This part is the floor of a serving robot's base. Datum: its underside, midway between the drive wheels; x across, y rearward.

- Posts to a deck above: M8 at (±187,±112), (±138,76).
- Pivot cheeks above: M6 at x ±115.7 and ±160.3, y −73 and −47; 6 mm dowels at y −60.
- Buffers: M6 at (±138,43), (±138,−128).
- Rear casters below, trail 20 mm: M5 at (±150±23,172±23).
- Bottom cover: M5 at (±95,±85).
- Lidar stand, 66 wide, rising through: M5 at (±47,−212).
- Battery on top: 150×230, 4.6 kg, centred at y 40; cradle M5 at (±91,40±94).
- Battery door: M4 at (±95,228), 38 mm up.
- Drive wheels and front casters hang on two rockers, 30 wide at x ±138, which swing on the pivots from −4.5° to 5.1°, buffer to buffer.
- Tyres: 172 diameter, 45 wide, at x ±192; they move 3 mm fore and aft in the swing. The rockers' seats on the axles, the axle clamps and cables reach in to x ±92, within y ±29.5 through the swing.
- Front caster stems at (±138,−172), with heads 44 mm across. They rise 9 mm and drop 10 mm with the rockers, and are tightened from below when down.

Each rear caster pushes up 105 N, tripled over thresholds. Stay within 479×499 mm. Indoor, mopped floors; 4,000 a year.

Nearly every neighbour bolts to one level, so a flat plate does the job: 5 mm S235, laser-cut, drilled, tapped and zinc-plated. Five millimetres gives the M5 screws one diameter of thread.

With its trail, a rear caster's wheel stands up to 90 mm from the nearest post. Over thresholds that is 315 N × 90 mm = 28 N m. Even a strip 60 mm wide sees only 113 MPa.

The wheel bays clear the tyres by 2.5 mm at the inner side and 9 mm at each end, or 6 mm with the rocker on a buffer. A slot runs in to x = 85 for axle clamp and cable. Openings of 56 × 60 mm let the front casters' heads rise into the plate, and the rockers' ends drop into it until the stems' hexagons stand clear below for a flat spanner.

Two central windows, 110 mm wide, save about 1.2 kg and leave the battery a 20 mm ledge on each side. The necks beside the front window are 30 mm wide; the deck above, tied on by posts, shares their bending.

Two tabs bent up at the rear hold the door.

The part in FreeCAD (millimetres):

```python
"""Chassis."""

from math import radians, sin, sqrt, tan
import FreeCAD as App
import Part
from FreeCAD import Vector

SIDES = (1, -1)  # the robot's left is +x; the screen faces -y
CLEARANCE = {3: 3.4, 4: 4.5, 5: 5.5, 6: 6.6, 8: 9}  # ISO 273 medium
DECK_Z = 250
HALF_WIDTH, HALF_LENGTH, BOW_R, CORNER_R = 235, 245, 900, 100  # the base's outside at its top, DECK_Z above the floor; the deck on the posts lies lower
WALL_LEAN = 3
PAN_SCREWS = [(s * 95, t * 85) for s in SIDES for t in SIDES]
TAB_W = 22
DOOR_TAB_X, DOOR_TAB_Y, DOOR_TAB_Z = 95, 228, 125  # the battery's strap passes over these tabs
CHASSIS_Z = 87
CHASSIS_T = 5
CHASSIS_INSET = 14
POST_X, POST_Y, ROCKER_X, TOE_POST_Y = 187, 112, 138, 76
POSTS = [(s * x, y) for s in SIDES for x, y in ((POST_X, POST_Y), (POST_X, -POST_Y), (ROCKER_X, TOE_POST_Y))]
CASTER_Y, REAR_CASTER_X = 172, 150
FRONT_CASTERS, REAR_CASTERS = [(s * ROCKER_X, -CASTER_Y) for s in SIDES], [(s * REAR_CASTER_X, CASTER_Y) for s in SIDES]
CASTER_HOLES = 46
CASTER_SCREWS = [(x + s * CASTER_HOLES / 2, y + t * CASTER_HOLES / 2) for x, y in REAR_CASTERS for s in SIDES for t in SIDES]
STEM_OPENING = (56, 60)
CHASSIS_WINDOWS = [(0, -30, 110, 190), (0, 140, 110, 100)]
WHEEL_X = 192
TYRE_R = 86
TYRE_W = 45
ROCKER = (30, 40)
PIVOT_Y = -60
BUSH_FLANGE = (20, 1)
SIDE_PLAY = 0.3
CHEEK, CHEEK_SCREW_Y, DOWEL, DOWEL_PLAY = (12, 40), 13, (6, 12), 0.1
CHEEK_OFFSET = ROCKER[0] / 2 + SIDE_PLAY + BUSH_FLANGE[1] + CHEEK[0] / 2
INNER_CHEEKS, OUTER_CHEEKS = ([(s * (ROCKER_X + way * CHEEK_OFFSET), PIVOT_Y) for s in SIDES] for way in (-1, 1))
CHEEKS = [spot for pair in zip(INNER_CHEEKS, OUTER_CHEEKS) for spot in pair]
BUFFER_STUD = (6, 10)
BUFFERS_Y = (43, -128)
BUFFERS = [(s * ROCKER_X, y) for s in SIDES for y in BUFFERS_Y]
BATTERY, BATTERY_Y = (150, 230, 76), 40  # it lies on the chassis, between the pivots and the rear casters, and slides out through the door at the rear
CRADLE_HALF = BATTERY[0] / 2 + 1
CRADLE_SCREW_X = CRADLE_HALF + 15
CRADLE_SCREWS = [(s * CRADLE_SCREW_X, t * 94) for s in SIDES for t in SIDES]
LIDAR_Y = -212
STAND_HALF = 33
STAND_SCREW_X = 47
STAND_SCREWS = [(s * STAND_SCREW_X, LIDAR_Y) for s in SIDES]


def outline(corners):
    """A closed outline through corners (x, y) or (x, y, radius)."""
    points = [Vector(c[0], c[1], 0) for c in corners]
    ends = []
    for k, corner in enumerate(corners):
        here, radius = points[k], corner[2] if len(corner) > 2 else 0
        if not radius:
            ends.append((here, None, here))
            continue
        back, on = (points[k - 1] - here).normalize(), (points[(k + 1) % len(points)] - here).normalize()
        half = back.getAngle(on) / 2
        reach = radius / tan(half)
        crown = here + (back + on).normalize() * (radius / sin(half) - radius)
        ends.append((here + back * reach, crown, here + on * reach))
    edges = []
    for (start, crown, end), following in zip(ends, ends[1:] + ends[:1]):
        if crown is not None:
            edges.append(Part.Arc(start, crown, end).toShape())
        if (following[0] - end).Length > 1e-6:
            edges.append(Part.LineSegment(end, following[0]).toShape())
    return Part.Face(Part.Wire(edges))


def pad(x, y, width, height, radius):
    return outline([(x + s * width / 2, y + t * height / 2, radius) for s, t in ((1, 1), (-1, 1), (-1, -1), (1, -1))])


def plan(z, inset=0.0):
    """The base seen from above at height z: straight sides, bowed ends, round corners."""
    grow = (DECK_Z - z) * tan(radians(WALL_LEAN)) - inset
    corner_x, bow_y = HALF_WIDTH - CORNER_R, HALF_LENGTH - BOW_R
    centre = Vector(corner_x, bow_y + sqrt((BOW_R - CORNER_R) ** 2 - corner_x**2), 0)
    toward = (centre - Vector(0, bow_y, 0)).normalize()
    across = Vector(1, 0, 0)
    side, crown, joint = (centre + way * (CORNER_R + grow) for way in (across, (across + toward).normalize(), toward))
    edges = []
    for s in SIDES:
        spot = lambda v, i, j: Vector(s * i * v.x, s * j * v.y, 0)
        edges += [Part.LineSegment(spot(side, 1, -1), spot(side, 1, 1)).toShape(),
                  Part.Arc(spot(side, 1, 1), spot(crown, 1, 1), spot(joint, 1, 1)).toShape(),
                  Part.Arc(spot(joint, 1, 1), Vector(0, s * (HALF_LENGTH + grow), 0), spot(joint, -1, 1)).toShape(),
                  Part.Arc(spot(joint, -1, 1), spot(crown, -1, 1), spot(side, -1, 1)).toShape()]
    return Part.Face(Part.Wire(edges))


def drill(spots, diameter, depth, z=0.0):
    return [Part.makeCylinder(diameter / 2, depth, Vector(x, y, z)) for x, y in spots]


def cheek_screws(cheeks):
    return [(x, y + t * CHEEK_SCREW_Y) for x, y in cheeks for t in SIDES]


def rear_tabs(plate, x, y, z, thickness, thread):
    """Cuts a plate's rear edge back, and bends up two tabs with a tapped hole at height z."""
    edge, top = y - 3 * thickness, z + TAB_W / 2
    plate = plate.cut(Part.makeBox(4 * HALF_WIDTH, HALF_LENGTH, thickness, Vector(-2 * HALF_WIDTH, edge, 0)))
    tabs = []
    for side in SIDES:
        # inside radius one thickness
        section = outline([(edge, 0), (y, 0, 2 * thickness), (y, top),
                           (y - thickness, top), (y - thickness, thickness, thickness), (edge, thickness)])
        section.Placement = App.Placement(Vector(side * x - TAB_W / 2, 0, 0), App.Rotation(Vector(1, 1, 1), 120))
        tabs.append(section.extrude(Vector(TAB_W, 0, 0)))
    plate = plate.multiFuse(tabs).removeSplitter()
    corners = [e for e in plate.Edges if e.CenterOfMass.z > top - 0.01 and e.Length < thickness + 0.01]
    plate = plate.makeFillet(4, corners)
    return plate.cut([Part.makeCylinder(thread / 2, thickness, Vector(s * x, y, z), Vector(0, -1, 0)) for s in SIDES])


wheel_x = WHEEL_X - TYRE_W / 2 - 2.5
bay = [(260, -TYRE_R - 9), (wheel_x, -TYRE_R - 9, 6), (wheel_x, -31, 4), (85, -31, 8)]
up = Vector(0, 0, CHASSIS_T)

chassis = plan(CHASSIS_Z, CHASSIS_INSET).extrude(up)
chassis = rear_tabs(chassis, DOOR_TAB_X, DOOR_TAB_Y, DOOR_TAB_Z - CHASSIS_Z, CHASSIS_T, 4)

wheel_bay = outline(bay + [(c[0], -c[1], *c[2:]) for c in reversed(bay)]).extrude(up)
chassis = chassis.cut([wheel_bay, wheel_bay.rotated(Vector(0, 0, 0), Vector(0, 0, 1), 180)])

lidar = pad(0, LIDAR_Y, 2 * STAND_HALF + 6, 2 * STAND_HALF + 6, 5)
openings = [lidar]
openings += [pad(x, y, w, h, 12) for x, y, w, h in CHASSIS_WINDOWS]
openings += [pad(x, y, *STEM_OPENING, 12) for x, y in FRONT_CASTERS]
chassis = chassis.cut([face.extrude(up) for face in openings])

holes = drill(POSTS, CLEARANCE[8], CHASSIS_T)
holes += drill(cheek_screws(CHEEKS), CLEARANCE[6], CHASSIS_T)
holes += drill(CHEEKS, DOWEL[0] + DOWEL_PLAY, CHASSIS_T)
holes += drill(BUFFERS, BUFFER_STUD[0], CHASSIS_T)
holes += drill(CASTER_SCREWS + PAN_SCREWS + STAND_SCREWS + [(x, BATTERY_Y + y) for x, y in CRADLE_SCREWS], 5, CHASSIS_T)
chassis = chassis.cut(holes)

result = chassis
Part.show(result)
```
